We need the top of the rotor for a drone's outrunner. It joins the magnet ring, the shaft and the propeller hub, and turns at up to 3,840 rpm with 5.2 N m and 137 N of lift.

Heights count upward from the top of the upper bearing's inner ring, which is 15.8 mm across and on which the cap rests. The magnet ring is 88 mm outside and 85.4 inside, with its top at 3.5. The shaft's seat is 12.04 mm; its 16 mm head and the propeller hub both sit at 7.5. The hub has four 4.5 mm holes on a 31 mm circle. Below, fixed parts reach height 0 out to 81 mm diameter, and the windings reach 2.5 between 55 and 78 mm.

In hover the windings shed 85 W into air that rises past them and has to get out here. Rain falls from above. 2,400 a year.

Air has to leave, but rain mustn't fall in, so the top stays closed and the openings face sideways. Twelve slots, 11.1 mm wide, are milled from below and run out through the rim. They leave a 1.6 mm disc above and a 2.4 mm high outlet over the magnet ring. The ribs between them throw the air outward as a fan.

The rest is turned from 6061, so bore, rim and seat share one axis. A spigot of 85.36 mm centres the magnet ring, which is bonded: 5.2 N m is 122 N at that radius. The web's underside is at 3.3, 0.8 mm above the windings.

The middle is a 40 mm boss, 6.5 mm thick, with room for the shaft's press fit and four M4 threads for the hub. A 15.8 mm land drops 1 mm further and touches only the inner ring. Lift pulls the cap up against the shaft's head. It is anodised, with the fits masked.

The model, in CadQuery:

```python
"""Bell cap. Height 0, the top of the bearing's inner ring, lies at z = 37.5 (CAP_FOOT)."""

import math
import cadquery as cq

INCH = 25.4
MOTOR_D = 88
RING_TO = 41
RING_BORE = 85.4
CAP_Z = 45
VENTS, VENT_W, VENT_FROM, CAP_DISC = 12, 7 / 16 * INCH, 27, 1.6
STATOR_FROM = 17.5
STATOR_H = 20
SHAFT_D = 12
BEARING_LAND = 15.8
HUB_PCD = 31


def polar(r, angle):
    return r * math.cos(math.radians(angle)), r * math.sin(math.radians(angle))


def square_on(pcd):
    return [polar(pcd / 2, a) for a in (45, 135, 225, 315)]


CARRIER_TOP = STATOR_FROM + STATOR_H
CAP_FOOT, CAP_UNDER = CARRIER_TOP, CARRIER_TOP + 1


def cap_outline():
    r, spigot, bore, web = MOTOR_D / 2, RING_BORE / 2 - 0.02, SHAFT_D / 2, RING_TO - 0.2
    top = [(bore + 0.4, CAP_Z), (r - 0.8, CAP_Z), (r, CAP_Z - 0.8), (r, RING_TO)]
    under = [(spigot, RING_TO), (spigot, CAP_UNDER + 0.3), (spigot - 0.3, CAP_UNDER), (spigot - 1.6, CAP_UNDER), (spigot - 1.6, web), (20, web), (20, CAP_UNDER),
             (BEARING_LAND / 2, CAP_UNDER), (BEARING_LAND / 2, CAP_FOOT), (bore, CAP_FOOT), (bore, CAP_Z - 0.4)]
    return top, under


top, under = cap_outline()
cap = (
    cq.Workplane("XZ")
    .polyline(top + under)
    .close()
    .revolve(360, (0, 0, 0), (0, 1, 0))
    .copyWorkplane(cq.Workplane("XY", origin=(0, 0, CAP_FOOT)))
    .pushPoints(square_on(HUB_PCD))
    .circle(4 / 2)
    .cutBlind(CAP_Z - CAP_FOOT)
)
vents = (
    cq.Workplane("XY", origin=(0, 0, CAP_FOOT))
    .polarArray(VENT_FROM + MOTOR_D / 4, 0, 360, VENTS)
    .slot2D(MOTOR_D / 2 + VENT_W, VENT_W)
    .extrude(CAP_Z - CAP_DISC - CAP_FOOT)
)

result = cap.cut(vents)
```
